Your part joins two plates of the stand that carries a navigation scanner on top of a stacker's mast. It is permanently fixed to both.

Datum is the centre of the lower plate's top face. That plate is 88 (x) by 50 (y) and is held by two M6 socket screws at x = +-33, heads 10 across, tightened from above after the stand is finished. The upper plate, 94 square, has its underside at height 73. It and the scanner weigh 1.7 kg together. The scanner's readings suffer if the stand sways.

Two leads, 5 thick, cross the stand from front to back (y) at height 36.5, in rubber grommets made for 20 mm holes, flange 25. The truck jolts over floor joints. Yearly number: 300.

The scanner needs stiffness in every direction, and the leads have to pass through the middle. A closed square tube gives both: 35 x 35 x 3 S355, sawn to 73 and welded to the two plates.

A side of 35 leaves 10.5 between the tube and each screw head, enough for the weld and a key. In the other direction, 7.5 of plate remains on each side for the weld.

A jolt of 5 g on 1.7 kg is 83 N. Taken 150 above the base, higher than the centre of mass, it gives 83 x 113.5 = 9.4 N m at the lead holes, the weakest section. The section modulus there is about 1,800 mm3, so the stress is about 5 MPa. So stiffness and welding set the wall, not strength.

One 20 mm hole is drilled through front and back at mid-height, away from both welds. It leaves 7.5 of the face on each side, and the grommet's 25 flange still lies on flat metal.

CAD program (CadQuery, mm):

```python
"""Lidar post."""

import cadquery as cq

TOP_Z = 2014
POST_HOLE = 20
SEAT_H = 25
STAND_T = 4
STAND_W = 35
STAND_TOP = 2116

length = STAND_TOP - TOP_Z - SEAT_H - STAND_T
bore = cq.Workplane("XY").rect(STAND_W - 6, STAND_W - 6).extrude(length).edges("|Z").fillet(1)
hole = (
    cq.Workplane("XZ", origin=(0, 0, length / 2))
    .circle(POST_HOLE / 2)
    .extrude(STAND_W, both=True)
)
post = (
    cq.Workplane("XY")
    .rect(STAND_W, STAND_W)
    .extrude(length)
    .edges("|Z")
    .fillet(4)
    .cut(bore)
    .cut(hole)
)

result = post
```
